A loading robot slides this under a suitcase, carries it into a container and tips it off over the front. The bags weigh up to 40 kg and measure about 700 × 450 × 300 mm; at its rear the part is welded to an upright plate, 570 mm wide, 232 mm high and 12 mm thick, with its underside 12 mm above the plate's lower edge and room for a weld bead all round. It must pass low between bags already loaded, leave no sharp edge for cloth or hands, and be light, as it swings with every bag. We expect to make 600 a year.

A shallow tray that is open in front lets the bag slide on and off. It is one sheet of 4 mm aluminium 5052-H32, laser-cut with both sides folded up. This alloy bends and welds well, and the tray weighs under 7 kg.

It is 800 mm long and 540 mm wide outside, so a 450 mm bag has 41 mm to spare on each side. The folded sides are what make it stiff. They stand 200 mm high at the weld, where the bending is greatest, and fall to 30 mm at the tip, which has to slip in low.

The floor spans 532 mm between them. Each 100 mm of its length carries about 57 N, and sags by 5 × 57 × 532³ / (384 × 70,000 × 533) = 3 mm, which a bag doesn't notice. The bends have 8 mm inside radius, twice the thickness, so the sheet doesn't crack. Lip and sides are ground free of sharp edges.

The part in OpenSCAD (millimetres):

```openscad
// Bag scoop.

$fn = 96;

long = 800;
wide = 540;
high = 200;  // height of its sides at the back
thick = 4;
scoop_tip = 30;
scoop_bend = 8;

module rounded_rectangle(w, h, r) {
    offset(r = r)
        square([w - 2 * r, h - 2 * r], center = true);
}

intersection() {
    rotate([90, 0, 90])
        linear_extrude(height = long)
            translate([0, high])
                difference() {
                    rounded_rectangle(wide, 2 * high, scoop_bend + thick);
                    rounded_rectangle(wide - 2 * thick, 2 * (high - thick), scoop_bend);
                }
    rotate([90, 0, 0])
        linear_extrude(height = 2 * wide, center = true)
            polygon([[0, 0], [long, 0], [long, scoop_tip], [0, high]]);
}
```
